- A port for small vacuum fittings on a crystal furnace: a pyrometer's window, a gauge, relief valves and a roughing line.
- The outer end is a KF25 face, 40 across. It takes a centring ring whose lip is 26 across and 2 long. The clamp reaches 6 mm behind the face and needs finger room beyond.
- One design must suit three places, all in 304L. Two ports cross a barrel's jacket and wall, 25 mm from outside to inside. Two cross a valve box's double wall, 20 mm. Two enter a pipe, 88.9 x 3.
- In the double walls, water at 3 bar surrounds the port while vacuum is inside.
- The pyrometer looks in through a 20 mm hole in the insulation, which the port must not mask.
- Argon with silicon monoxide, to 0.05 mbar.
- 120 a year, six on each furnace.

Six ports in three kinds of wall would ask for three lengths. I use one, 60 mm, so that 120 equal pieces a year can be turned from 304L bar.

The deepest wall takes 25 mm. With the inner end about 1 mm proud of it, 34 mm stand outside. The clamp uses 6 of them, and the rest is room for the weld and for fingers on the wing nut. At the other places the stub simply stands out further.

The tube is 28 mm outside and 24 inside. That bore is wider than the pyrometer's 20 mm hole, so it does not mask the view. Water outside and vacuum inside press on it with 0.4 MPa: 0.4 x 14 / 2 = 2.8 MPa in the 2 mm wall.

The face follows the KF standard: a recess of 26.2 x 2.5 mm for the ring's lip, and a rim with a 15° back on which the clamp wedges the joint shut. Turning flange and tube in one piece saves a weld next to the sealing face.

The model, in build123d:

```python
"""KF25 stub."""

from build123d import *

def outline(points):
    """A closed outline; a third number rounds that corner."""
    with BuildSketch(mode=Mode.PRIVATE) as s:
        with BuildLine():
            Polyline(*[p[:2] for p in points], close=True)
        make_face()
        for p in points:
            if len(p) > 2:
                fillet(s.vertices().sort_by_distance((p[0], p[1], 0))[0], p[2])
    return s.sketch


def turned(profile, at=Location(), mode=Mode.ADD, arc=360):
    """Revolves an outline of (r, z) about the place's z."""
    revolve(at * (Plane.XZ * outline(profile)), Axis.Z.located(at), arc, mode=mode)


KF = {16: (30, 17.2, 20), 25: (40, 26.2, 28)}  # ISO 2861: outside, recess, tube


def kf_flange(size, length, at=Location()):
    """A KF flange with its face at z = 0, looking along -z, and its tube to z = length."""
    outside, recess, neck = KF[size]
    turned([(recess / 2, 0), (outside / 2, 0), (outside / 2, 3), (neck / 2, 3 + 0.134 * (outside - neck)), (neck / 2, length),
            (neck / 2 - 2, length), (neck / 2 - 2, 2.5), (recess / 2, 2.5)], at)


KF_STUB = 60

with BuildPart() as p:
    kf_flange(25, KF_STUB)

result = p.part
```
